- Job: left wall of a drawer box; it links the drawer front to a ball runner.
- Datum: back face of the drawer front, level with the front's lower edge. Distances run back, heights up.
- Front: a 6 mm dowel at height 40 stands out 20 mm. A cam pin at height 90 has its head 24 mm back and needs a 15 mm cam, reached from inside the drawer.
- Drawer bottom: a 3 mm sheet centred at height 25 enters 5.5 mm.
- Drawer back: 12 mm thick, centred at 404 mm, taking two screws at heights 40 and 90.
- Runner on the outer face: 3.5 mm tapping screws at 48 and 368 mm, height 58, reaching 8.5 mm in.
- Room: 567 mm back to the cabinet's rear panel, heights 5 to 155; 13 mm outside is kept for the runner.
- Load: 150 N down at the front end, drawer open.
- 20,000 a year.

Strength hardly matters: 150 N acting 48 mm ahead of the first runner screw gives 7.2 N·m, or 0.4 MPa in a 12 x 100 mm section. The fittings set the thickness. A 9.5 mm deep cam bore leaves 2.5 mm of a 12 mm board, and the runner's 9 mm pilots leave 3 mm, so neither breaks through.

The piece is MDF, 420 mm long, sawn, grooved and bored. The groove for the bottom sits 10 mm above the lower edge and runs the full length in one pass.

At the rear, two 4 mm holes are countersunk from outside so that the screw heads lie flush. The board runs 10 mm past the drawer back, which keeps those holes 16 mm from its end.

The part in CadQuery (millimetres):

```python
"""Drawer left side.

+X points to the front, +Y up and +Z to the outer face. The back face of the
drawer front is at x = 285, and y = 0 is 65 above the front's lower edge.
"""

import cadquery as cq

DEPTH = 600
OPEN_H, BAY_H = 502, 170  # front opening and drawer bay
BOARD = 15
STRIP = 50
THIN = 3  # bay back and drawer bottoms
GROOVE = 6
PLAY = 0.3
FOOT_H = 10
INNER_D = DEPTH - 2 * BOARD
FRAME_H = OPEN_H + 2 * STRIP
PANEL_H = BAY_H - STRIP
FLOOR_Z = FOOT_H + BOARD
DECK_Z = FLOOR_Z + FRAME_H + BOARD
BAY_Z = DECK_Z + BAY_H / 2
PANEL_Z = DECK_Z + PANEL_H / 2
GAP = 2
DRAWER_H = BAY_H - 2 * GAP
RUNNER_FRONT = 272
RUNNER_HOLES = (35, 355)
BOX_L = 420
BOX_H = 100
BOX_T = 12
BOX_BACK_AT, BOX_FIXING_PITCH = BOX_L - 16, 50
BOTTOM_AT, BOTTOM_LIP = (STRIP - DRAWER_H) / 2, 10
BOX_AT = BOTTOM_AT - BOTTOM_LIP + BOX_H / 2
DOWEL_EDGE_BORE = (6, 21)
CAM_D = 15
CAM_AT = 24
CAM_H = {BOARD: 12, BOX_T: 9.5}
PIN_BORE = (8, CAM_AT - 6)
BOX_PILOT = (2.5, 9)
SCREW_CLEAR = 4
COUNTERSINK = 7


def row(pitch, count=2, middle=0):
    return [middle + pitch * (i - (count - 1) / 2) for i in range(count)]


def runner_screws(ahead, y, holes=RUNNER_HOLES):
    """On a board whose +X points to the front if ahead is 1, and to the back if it is -1."""
    return [(ahead * (RUNNER_FRONT - hole), y) for hole in holes]


hand = -1

dowel, pin = row(BOX_FIXING_PITCH)

inside = cq.Workplane("XY", origin=(0, 0, -BOX_T / 2))
outside = cq.Workplane("XY", origin=(0, 0, BOX_T / 2))
# on the front edge, x runs along it
front = cq.Workplane(
    cq.Plane(origin=(-hand * INNER_D / 2, 0, 0), xDir=(0, 1, 0), normal=(-hand, 0, 0))
)

p = cq.Workplane("XY").center(hand * (BOX_L - INNER_D) / 2, 0).box(BOX_L, BOX_H, BOX_T)

# A routed groove for a sheet; its round ends lie beyond the length.
p = (
    p.copyWorkplane(inside)
    .pushPoints([(0, BOTTOM_AT - BOX_AT)])
    .slot2D(INNER_D + THIN + PLAY, THIN + PLAY)
    .cutBlind(GROOVE)
)

# cam and its pin
p = (
    p.copyWorkplane(inside)
    .pushPoints([(-hand * (INNER_D / 2 - CAM_AT), pin)])
    .circle(CAM_D / 2)
    .cutBlind(CAM_H[BOX_T])
)
p = p.copyWorkplane(front).pushPoints([(pin, 0)]).hole(*PIN_BORE)

p = p.copyWorkplane(front).pushPoints([(dowel, 0)]).hole(*DOWEL_EDGE_BORE)

# back fixing screws
p = (
    p.copyWorkplane(outside)
    .pushPoints([(hand * (BOX_BACK_AT - INNER_D / 2), y) for y in (dowel, pin)])
    .cskHole(SCREW_CLEAR, COUNTERSINK, 90)
)

# runner screws
p = (
    p.copyWorkplane(outside)
    .pushPoints(runner_screws(-hand, PANEL_Z - BAY_Z - BOX_AT))
    .hole(*BOX_PILOT)
)

result = p
```
